Design the base that holds six string saddles on a wooden guitar body. Datum: the body's face is z = 0, x runs toward the neck, y = 0 is the centreline.

Strings come up through the wood at x = -11, 10.5 mm apart, up to 1.07 mm thick, and bend forward over the saddles. Each pulls 74 N. Each saddle is 10.3 mm wide and hangs on an M3 × 20 screw from behind (head 5.6 × 2.4 mm), at z = 9.7, 9.4 and 8.7 from the middle strings outward. The saddles' backs travel from x = -24.7 to -16.7, with about 4 mm needed behind them for closed springs. Their undersides come down to z = 4, and they stand on set screws. Side play must be small.

The player's palm rests here. The strings are grounded through this part by a bare wire under it. 20,000 a year.

The part must conduct, stay stiff and carry many holes, so I die-cast it in zinc, then tumble it and plate it with black chrome. It is a tray, 71 × 44.5 mm, open toward the neck. The floor is 3 mm thick, which leaves 1 mm under the lowest saddle.

The rear wall is 6 mm thick and takes the length screws. If a screw carried the full 74 N, 6.7 mm above the floor, a strip 10.5 mm wide would see 74 × 6.7 / 63 = 8 N/mm², low enough for zinc under steady load. The wall's back leans by 1° of draft, so the recesses for the screw heads are 2.3 mm deep at the screws' axes. The 2.4 mm heads stand up to 0.1 mm proud, but their domed tops leave no edge for the palm. The outer top edges are rounded by 1 mm. The palm reaches the tray's inner top edges too, and left sharp they would press into it, so they are rounded by 0.5 mm. This rounding runs on down the tray's open front and along the floor's front edge.

Inside, the tray is 63.4 mm wide for six saddles that fill 62.8. The string holes are 3.2 mm and flare to 4.4 mm, so the strings bend over an eased edge. Three countersunk holes at x = -24.5 take wood screws.

The model, in CadQuery:

```python
"""Bridge plate."""

import math
import cadquery as cq

BRIDGE_PITCH = 10.5
SETBACKS = (3.5, 2.5, 1.5, 3.5, 2.5, 1.5)  # intonation
STRING_Z = 58.2  # above the body's back, on the saddles, at the crown of the radius
STRING_HOLE_X, STRING_HOLE_D = -11, 3.2  # the strings pass up through a slot in each saddle
BODY_T = 45
BOARD_R = 355
BRIDGE_BACK, BRIDGE_FRONT, BRIDGE_W, BRIDGE_T, BRIDGE_H = -34.5, 10, 71, 3, 14
REAR_WALL, BRIDGE_INSIDE, WALL_SLOPE_X, WALL_DROP = 6, 63.4, -12, 5
STRING_MOUTH = 4.4, 40  # the flare that eases each string out of the plate: diameter, angle
BRIDGE_SCREWS = [(-24.5, k * 2 * BRIDGE_PITCH) for k in (-1, 0, 1)]
SADDLE_AXIS = 3
CREST_Z = 6.5
HEAD_SINK = 2.5
BRIDGE_SINK = (3.8, 7)
DRAFT = 1


def row(pitch):
    """The y of the six strings, bass first."""
    return [(2.5 - k) * pitch for k in range(6)]


def drop(y):
    """How far the fretboard's radius falls at y."""
    return BOARD_R - math.sqrt(BOARD_R**2 - y**2)


SADDLES = [cq.Vector(-back, y, STRING_Z - drop(y) - CREST_Z) for back, y in zip(SETBACKS, row(BRIDGE_PITCH))]


def length_screw_holes():
    holes = cq.Workplane("XY")
    along = cq.Vector(1, 0, 0)
    for s in SADDLES:
        start = cq.Vector(BRIDGE_BACK, s.y, s.z + SADDLE_AXIS - BODY_T)
        holes.add(cq.Solid.makeCone(3.2, 3.15, HEAD_SINK, start, along))
        holes.add(cq.Solid.makeCone(1.9, 1.82, REAR_WALL + 0.5, start, along))  # room for the screw to rock
    return holes.combine()


length, wall = BRIDGE_FRONT - BRIDGE_BACK, BRIDGE_BACK + REAR_WALL

outline = cq.Sketch().rect(length, BRIDGE_W).vertices().fillet(2.5)
slope = (
    cq.Workplane("XZ")
    .polyline([(WALL_SLOPE_X, BRIDGE_H), (BRIDGE_FRONT, BRIDGE_H - WALL_DROP), (BRIDGE_FRONT, BRIDGE_H)])
    .close()
    .extrude(BRIDGE_W, both=True)
)
plate = (
    cq.Workplane("XY", origin=(BRIDGE_BACK + length / 2, 0, 0))
    .placeSketch(outline)
    .extrude(BRIDGE_H, taper=DRAFT)
    .cut(slope)
)
plate = plate.edges().filter(lambda e: e.BoundingBox().zmin > BRIDGE_T).fillet(1)

inside = cq.Sketch().rect(length, BRIDGE_INSIDE).vertices().fillet(0.5)
tray = (
    cq.Workplane("XY", origin=(wall + length / 2, 0, BRIDGE_T))
    .placeSketch(inside)
    .extrude(BRIDGE_H, taper=-2 * DRAFT)
    .faces("<Z")
    .edges()
    .fillet(0.4)
)

floor = cq.Workplane("XY", origin=(0, 0, BRIDGE_T))
plate = (
    plate.cut(tray)
    .edges(cq.NearestToPointSelector((wall, 0, BRIDGE_H)))  # from here the fillet follows the tray's whole rim
    .fillet(0.5)  # for the palm
    .copyWorkplane(floor)
    .pushPoints([(STRING_HOLE_X, y) for y in row(BRIDGE_PITCH)])
    .cskHole(STRING_HOLE_D, STRING_MOUTH[0], STRING_MOUTH[1])
    .copyWorkplane(floor)
    .pushPoints(BRIDGE_SCREWS)
    .cskHole(BRIDGE_SINK[0], BRIDGE_SINK[1], 90)
    .cut(length_screw_holes())
)

result = plate
```
